The rear wall of a pallet truck's battery box also passes the lift cylinder's force into the box. 200 a year.

Heights are from its lower edge, which meets the battery tray; widths from the centre line.
- It fits between side walls 393.65 mm to each side, and under a stiff bar whose underside is at 546 mm.
- Two upright ribs on its back, 22 mm each side of the centre, bring up to 33 kN upward. The bar takes the part that would push the wall over.
- A guide link passes through at 335 mm each side. It is 42 mm tall and 25.4 mm thick, and pivots at a height of 430 mm, 117 mm in front of the wall. It swings 14.5° up and down.
- Battery leads pass at 345 mm each side, 519 mm up, in rubber grommets made for 40 mm holes and walls of 6.4 mm.

Loaded in its own plane, the wall is a beam 546 mm deep. 33 kN in the middle of a 787 mm span gives 6.5 kN m, and 6.35 mm plate then sees about 21 MPa. S235 is plenty, and the grommets want this thickness anyway. It is laser-cut, left flat and welded all round.

The link openings follow from the swing. At the wall's far face the link's edge reaches 54 mm from the pivot's height, so I make them 124 mm tall, with 8 mm to spare at each end. They are 37.4 mm wide, 6 mm more than the link needs on each side, with 6 mm corners.

They cut into the plate near its ends, where shear is what counts. Beside opening and lead hole, 382 mm of height remains, and half the force there makes only 7 MPa.

The part in build123d (millimetres):

```python
"""Rear wall. z counts from the floor, with the forks raised: the wall's lower edge lies at z = 320. Its front face lies at x = 235, and its back looks toward +x."""

import math
from build123d import *

SIDES = (-1, 1)


def polar(radius, angle, centre=(0, 0)):
    return centre[0] + radius * math.cos(math.radians(angle)), centre[1] + radius * math.sin(math.radians(angle))


def both_sides(spot):
    return [(s * spot[0], spot[1]) for s in SIDES]


WALL = 6.35
HEAVY = 19.05
EYE = 25.4
SIDE_PLAY = 0.5
WIDE_PACK = 2.5
STROKE = 120
BOX_L, BOX_W, BOX_TOP = 270, 800, 885  # the battery box: its back end, its width and its top; it stays 30 or more from the truck's frame behind it, as ISO 13854 asks 25 for a finger
BOX_INSIDE = BOX_W - 2 * WALL
TRAY_Z = 320
REAR_WALL_X = BOX_L - 35
REAR_WALL_TOP = BOX_TOP - HEAVY
LINK_L = 240
LINK_RISE = math.degrees(math.asin(STROKE / 2 / LINK_L))
LINK_FOOT = (350, 690)
LINK_HEAD = polar(LINK_L, 180 - LINK_RISE, LINK_FOOT)
LINK_Y = 335
GAP = EYE + 2 * (WIDE_PACK + SIDE_PLAY)  # the guide link, with shims and play on both sides
CABLE_WINDOW = 40
BATTERY_WINDOW = (345, 839)  # beside the battery: its plugs, pulled off, lie in the bays at its ends, and leave its way up free


def outline(*corners):
    """A polygon through (u, v), or (u, v, radius) where a corner is round."""
    with BuildSketch() as sketch:
        with BuildLine():
            Polyline(*[c[:2] for c in corners], close=True)
        make_face()
        for u, v, radius in (c for c in corners if len(c) > 2 and c[2]):
            fillet(sketch.vertices().sort_by_distance((u, v, 0))[0], radius)
    face = sketch.sketch.face()
    return Sketch([face if face.normal_at().Z > 0 else -face])


def holes(d, spots):
    """Round holes in the open sketch."""
    add([Pos(*spot) * Face(Wire.make_circle(d / 2)) for spot in spots], mode=Mode.SUBTRACT)


def window(spot, width, height, radius):
    """A window with round corners in the open sketch."""
    add(outline(*[(spot[0] + i * width / 2, spot[1] + j * height / 2, radius) for i, j in ((-1, -1), (1, -1), (1, 1), (-1, 1))]), mode=Mode.SUBTRACT)


half = BOX_INSIDE / 2
with BuildPart() as wall:
    with BuildSketch(Plane.YZ.offset(REAR_WALL_X)):
        add(outline((-half, TRAY_Z), (half, TRAY_Z), (half, REAR_WALL_TOP), (-half, REAR_WALL_TOP)))
        for s in SIDES:
            window((s * LINK_Y, LINK_HEAD[1]), GAP + 6, 124, 6)
        holes(CABLE_WINDOW, both_sides(BATTERY_WINDOW))
    extrude(amount=WALL)

result = wall.part
```
